A robot's cloth jacket is parted at each joint, and the two cuffs overlap. The inner cuff needs a guide in which the outer one's hoop can turn but not pull away. Heights are from the gap between the links.

- Beneath: a rubber band, 158 mm across, from −18 to +8.
- Own cuff: cloth, 161.1 mm across, ending at −3; the part is stitched over it.
- Hoop: 164.9 mm inside, from −8 to +2.7, with a tongue 2 mm wide at height 0 that reaches in to 160.7 mm.
- Motion: ±360° at 120°/s, dry.
- The jacket opens along a zip. The part must open there too and go round a standing arm.
- Coolant mist, 0 to 45 °C.
- 800 a year, with no money for a tool.

The guide is a thin ring with a groove, slit once. Without a mould, sintered PA12 suits it: it slides dry, bends without breaking, and prints lying flat.

The groove is 2.7 mm wide and its floor lies at 160 mm diameter, so the tongue has 0.35 mm of play at its tip and on both sides. The outside is 164.2 mm, again 0.35 mm off the hoop. Under the groove 1 mm of wall rests on the rubber band.

Below −3 the ring steps out over the cloth and runs on as a skirt 1.55 mm thick and 5 long, which gives the stitches their place. But 1.55 mm of solid PA12 is too stiff for a sewing needle, and a thread 0.3 mm thick on a smooth outside would all but fill the 0.35 mm to the turning hoop and wear through. So a second groove, 2 mm wide and 0.6 mm deep, runs round the skirt's outside with its middle at −5.5. It leaves 0.95 mm of wall and keeps the thread 0.3 mm below the surface. In it are 124 holes of 1.2 mm, about 4 mm apart, beginning 8 mm to each side of the zip's middle, clear of the 12 mm wide zip. The slanted slit crosses the zip's middle at height 0 but lies 3.2 mm beside it at −5.5, so a stitch close to the slit could catch the cloth across the zip and hold it shut.

The slit is 0.6 mm wide and slanted by 30°, so the tongue crosses it gradually instead of meeting a square edge. Even bent quite straight, the 3.1 mm section strains by 1.55 / 80.5 = 1.9 %, which PA12 stands. The stitch holes reach only 0.95 mm out from the section's middle, so even if their edges triple the strain, it is 3 × 0.95 / 80.5 = 3.5 % there, which PA12 stands too.

The part in FreeCAD (millimetres):

```python
"""Cuff track 32. A grooved ring that sits on the rubber band, with its skirt stitched over the inner cuff"""

import math
import FreeCAD as App
import Part
from FreeCAD import Vector

CLOTH = 0.55
INNER_CUFF = 1.55
OUTER_CUFF = 5
INNER_END = -3
OUTER_END = -8
RING_WALL, RING_PLAY, RING_END, TONGUE, RING_SCARF = 1, 0.35, 2.7, 2, 30
SEW_Z, SEW_WIDTH, SEW_DEPTH = -5.5, 2, 0.6  # groove that sinks the thread below the skirt's outside
SEW_HOLE, SEW_COUNT, SEW_START = 1.2, 124, 8  # the row begins that far to each side of the zip's middle


def mix(a, b, share):
    return tuple(u + (v - u) * share for u, v in zip(a, b))


def chamfered(profile):
    """The corners of a profile of (r, z) or (r, z, chamfer)."""
    points = []
    for before, here, after in zip(profile[-1:] + profile, profile, profile[1:] + profile[:1]):
        points += [mix(here[:2], to[:2], here[2] / math.dist(here[:2], to[:2])) for to in (before, after)] if len(here) > 2 else [here]
    return points


def half_section(profile):
    points = [Vector(-x, 0, z) for x, z in chamfered(profile)]
    return Part.Face(Part.makePolygon(points + points[:1]))


def scarf(r):
    """A slanted cut at the zip: the ring opens with its sleeve, and the ends of hoop and track ride over each other."""
    box = Part.makeBox(20, 0.6, 30, Vector(-10, -0.3, -15))
    box.rotate(Vector(0, 0, 0), Vector(1, 0, 0), RING_SCARF)
    box.translate(Vector(r, 0, 0))
    return box


def stitch_holes(r):
    """A row of holes through the skirt, from one side of the zip round to the other."""
    first = math.degrees(SEW_START / r)
    angles = [first + (360 - 2 * first) * k / (SEW_COUNT - 1) for k in range(SEW_COUNT)]
    hole = Part.makeCylinder(SEW_HOLE / 2, 3, Vector(r - 1.5, 0, SEW_Z), Vector(1, 0, 0))
    return [hole.rotated(Vector(0, 0, 0), Vector(0, 0, 1), a) for a in angles]


pad = 0

r, side = 79 + pad, TONGUE / 2 + RING_PLAY
top, floor = r + OUTER_CUFF - CLOTH - RING_WALL - RING_PLAY, r + RING_WALL
bed, low, high = top - SEW_DEPTH, SEW_Z - SEW_WIDTH / 2, SEW_Z + SEW_WIDTH / 2
section = half_section([(r + INNER_CUFF, OUTER_END), (top, OUTER_END), (top, low), (bed, low), (bed, high), (top, high),
                        (top, -side, 0.3), (floor, -side), (floor, side), (top, side, 0.3), (top, RING_END),
                        (r, RING_END), (r, INNER_END), (r + INNER_CUFF, INNER_END)])
part = section.revolve(Vector(0, 0, 0), Vector(0, 0, 1), 360)
part = part.cut(scarf(r))
part = part.cut(stitch_holes(bed))

result = part
Part.show(result)
```
